It carries battery and receiver in the foam belly of a toy aircraft. Datum: the pocket's front wall and the belly's flat underside; distances aft and up, millimetres.
- Pocket: 24.1 wide to 41.5 aft, 29.1 wide from 47 to 102. Its walls lean in by 3 degrees as they rise.
- Cell, 13 g, 20 x 38 x 9, from 1.2 aft, at height 0. It drops out downwards. In a crash it must run into the foam ahead, not into this part.
- Its connector lies across, at 45 aft.
- Receiver board, 25 x 44, centred 78.5 aft, underside at 6.7. Screws 1.7 x 6 at 60 aft, 9 left, and 97 aft, 9 right. A switch knob points down at 62.2 aft, 9.5 right, and travels 2. The wing socket lies across the board's top at 70.2 aft, and its plug is pushed in from above.
- At least 180 mm² of air inlet under the board.
- Hatch: 21.3 wide at two 1.2 pins, 0.8 ahead of the datum and 2 below it. It latches on an edge 55.5 aft.
- A nose-low landing must spare the hatch.
- 60,000 a year.

Foam can't hold screws, pins or a latch, so one nylon moulding does, with walls of 0.7 mm to keep it light. A flange stands out 1.8 mm from the side walls and is glued to the belly's underside.

The front is open, so in a crash the cell meets foam. Two hoops pass over the cell, and two ribs stop it 40 mm aft, with 0.8 mm of play.

Behind the bay a floor runs under the receiver. Two bosses with 1.35 mm pilots take the screws, and low ribs tie them to the rim. A rest under the board at each end of the wing socket bears the push on its plug. Four slots of 22 x 2.5 mm let in air, about 215 mm² in all, and a window opens to the switch. A rib stiffens the edge that the latch catches on.

The pins press into two lugs beside the hatch. These stand 3.6 mm proud and are ramped in front, so they touch the ground first.

CAD program (CadQuery, mm):

```python
"""Tray. y points forward from the pocket's front wall, and z up from the flange's underside, which lies 0.7 below the belly's."""

import math
import cadquery as cq

FOAM_DRAFT = 3
WALL = 0.7  # of tray and hatch; they are nylon, as ABS doesn't fill so thin
PRESS = 0.05
TRAY_LENGTH = 101
FLANGE = 1.8
APRON = 9
RIM_START = 1
RIM_HEIGHT = 3.3
NECK_WIDTH, NECK_LENGTH, SHOULDER = 22, 41.5, 47
BAY_WIDTH = 27
BAY_LENGTH = 55.5
BAY_HEIGHT = 10.4
CELL = (20, 38, 9)  # 902035 pouch with its protection strip
CELL_FRONT, CELL_PLAY, STOP_THICK, STOP_GAP = 1.2, 0.8, 1.2, 12
FRONT_HOOP, REAR_HOOP, STRAP = 6, 5, 4
PIN_D = 1.2
KNUCKLE_R = 1.5
LUG_WIDTH = 2
LUG_DEPTH = 3.6
HINGE_Y = 0.8
HINGE_Z = -1.3
HATCH_GAP = 0.45
VENT_LENGTH, VENT_WIDTH, VENT_PITCH = 22, 2.5, 5
BOARD_Y, BOARD_Z = -78.5, 7.4
BOARD_HOLES = [(-9, 18.5), (9, -18.5)]
SCREW_D = 1.7
BOSS_D = 3.5
PILOT_D = 1.35
WING_SOCKET_Y = 8.3
SWITCH_AT = (9.5, 16.3)
KNOB = 2
SWITCH_TRAVEL = 2


def tan(degrees):
    return math.tan(math.radians(degrees))


def tray_plan(grow, front):
    """Narrow round the cell, and wider for its plug and the receiver."""
    slant = 0.2 * grow
    half = [(NECK_WIDTH / 2 + grow, front), (NECK_WIDTH / 2 + grow, slant - NECK_LENGTH), (BAY_WIDTH / 2 + grow, slant - SHOULDER), (BAY_WIDTH / 2 + grow, -TRAY_LENGTH - grow)]
    outline = [*half[::-1], *[(-x, y) for x, y in half], half[-1]]
    return cq.Sketch().polygon(outline).vertices("<Y or >Y").fillet(0.8 + grow).reset()


def tray_block(grow, front, height):
    lean = height * tan(FOAM_DRAFT)
    upper = tray_plan(grow - lean, front - lean).moved(cq.Location((0, 0, height)))
    return cq.Workplane("XY").placeSketch(tray_plan(grow, front), upper).loft(ruled=True)


def hinge_bore(d):
    return cq.Workplane("YZ").center(HINGE_Y, HINGE_Z).circle(d / 2).extrude(BAY_WIDTH, both=True)


HATCH_FRONT = HINGE_Y + KNUCKLE_R
BAY_END = cq.Plane(origin=(0, -BAY_LENGTH, WALL), xDir=(1, 0, 0), normal=(0, 1, -tan(12)))
AHEAD_OF_FLOOR = cq.Workplane(BAY_END).rect(100, 100).extrude(100)
REAR_STOP = -CELL_FRONT - CELL[1] - CELL_PLAY


def cell_bay():
    """The room for the cell and its plug, which opens downward ahead of the receiver's floor."""
    return tray_block(0, HATCH_FRONT + HATCH_GAP, BAY_HEIGHT).intersect(AHEAD_OF_FLOOR)


def make_tray():
    """A flanged frame with two hoops over the cell and a floor under the receiver. It is open in front, where the cell meets the belly's foam"""
    top, lean, hoop_end = BAY_HEIGHT + 2, 0.5, REAR_STOP - STOP_THICK - 0.1
    front, rear = -RIM_START - lean - FRONT_HOOP, hoop_end + REAR_HOOP
    side_view = (
        cq.Workplane("YZ")
        .polyline([(-RIM_START, 0), (-RIM_START - lean, top), (front, top), (front - lean, RIM_HEIGHT), (rear + lean, RIM_HEIGHT), (rear, top),
                   (hoop_end, top), (hoop_end - lean, RIM_HEIGHT), (-TRAY_LENGTH - 5, RIM_HEIGHT), (-TRAY_LENGTH - 5, 0)])
        .close()
        .extrude(BAY_WIDTH, both=True)
    )
    strap = cq.Workplane("XY", origin=(0, (front + rear) / 2, BAY_HEIGHT)).box(STRAP, front - rear + 2, WALL, centered=(True, True, False))
    flange = cq.Workplane("XY").placeSketch(tray_plan(WALL + FLANGE, APRON)).extrude(WALL)
    above_floor = cq.Workplane("XY", origin=(0, 0, WALL)).placeSketch(tray_plan(-0.15, 0)).extrude(BAY_HEIGHT).cut(AHEAD_OF_FLOOR)
    tray = (
        tray_block(WALL, APRON, BAY_HEIGHT + WALL)
        .intersect(side_view)
        .union(strap)
        .union(flange)
        .cut(cell_bay())
        .cut(above_floor)
    )

    # Two chamfered ribs stop the cell's rear end, and the hatch shuts on them
    for side in (1, -1):
        sections = []
        for z, chamfered, narrower in ((BAY_HEIGHT, 0, 0), (WALL + 2.5, 0.07, 0.07), (WALL, 0.6, 0.1)):
            inner, outer, back = side * (STOP_GAP / 2 + narrower), side * (NECK_WIDTH / 2 + 0.05), REAR_STOP - STOP_THICK + narrower
            corners = [(inner, back, z), (outer, back, z), (outer, REAR_STOP - chamfered, z), (inner, REAR_STOP - chamfered, z)]
            sections.append(cq.Wire.makePolygon([cq.Vector(*p) for p in corners], close=True))
        tray = tray.union(cq.Workplane(obj=cq.Solid.makeLoft(sections, True)))

    # Two screw bosses, tied to the rim, and a rest at each end of the wing socket
    holes = [(x, BOARD_Y + y) for x, y in BOARD_HOLES]
    bosses = (
        cq.Workplane("XY", origin=(0, 0, WALL))
        .pushPoints(holes)
        .circle(BOSS_D / 2 + 0.05)
        .pushPoints([(side * (BAY_WIDTH / 2 - 2.2), BOARD_Y + WING_SOCKET_Y) for side in (1, -1)])
        .rect(4.6, WALL + 0.2)
        .extrude(BOARD_Z - WALL, taper=0.5)
    )
    tie_height = RIM_HEIGHT - WALL - 0.2
    ties = (
        cq.Workplane("XY", origin=(0, 0, WALL))
        .pushPoints([(math.copysign(BAY_WIDTH / 2 - 2, x), y) for x, y in holes])
        .rect(4, WALL)
        .extrude(tie_height)
        .pushPoints([(BOARD_HOLES[1][0], -TRAY_LENGTH + 3 / 2)])
        .rect(WALL, 3)
        .extrude(tie_height)
        .pushPoints([(BOARD_HOLES[0][0], -BAY_LENGTH - 1.8 - 2 / 2)])
        .rect(WALL, 2)
        .extrude(tie_height)
        .pushPoints([(0, -BAY_LENGTH - 1.8)])  # stiffens the edge that the latch catches on
        .rect(BAY_WIDTH, WALL)
        .extrude(tie_height)
    )
    tray = (
        tray.union(bosses)
        .union(ties)
        .copyWorkplane(cq.Workplane("XY", origin=(0, 0, BOARD_Z)))
        .pushPoints(holes)
        .cskHole(PILOT_D, SCREW_D + 0.2, 82, depth=BOARD_Z - WALL - 0.5)
    )
    switch_slot = cq.Workplane("XY", origin=(SWITCH_AT[0], BOARD_Y + SWITCH_AT[1], 0)).box(
        KNOB + 1.5, KNOB + SWITCH_TRAVEL + 1.5, WALL, centered=(True, True, False)
    )
    vents = (
        cq.Workplane("XY", origin=(0, BOARD_Y - 3.5, 0))
        .rarray(VENT_PITCH, 1, 4, 1)
        .slot2D(VENT_LENGTH, VENT_WIDTH, 90)
        .extrude(WALL)
    )
    tray = tray.cut(switch_slot).cut(vents)

    # The hinge lugs are ramped, and meet the ground before the hatch in a nose-low landing
    lug_profile = (
        cq.Sketch()
        .polygon([(HINGE_Y - 4, 0), (HINGE_Y - 1.8, -LUG_DEPTH), (HINGE_Y + 1.2, -LUG_DEPTH), (APRON - 1.8, 0), (HINGE_Y - 4, 0)])
        .vertices("<Y")
        .fillet(2)
        .reset()
    )
    lug = cq.Workplane("YZ", origin=(NECK_WIDTH / 2, 0, 0)).placeSketch(lug_profile).extrude(LUG_WIDTH)
    return tray.union(lug).union(lug.mirror("YZ")).cut(hinge_bore(PIN_D + PRESS))


result = make_tray()
```
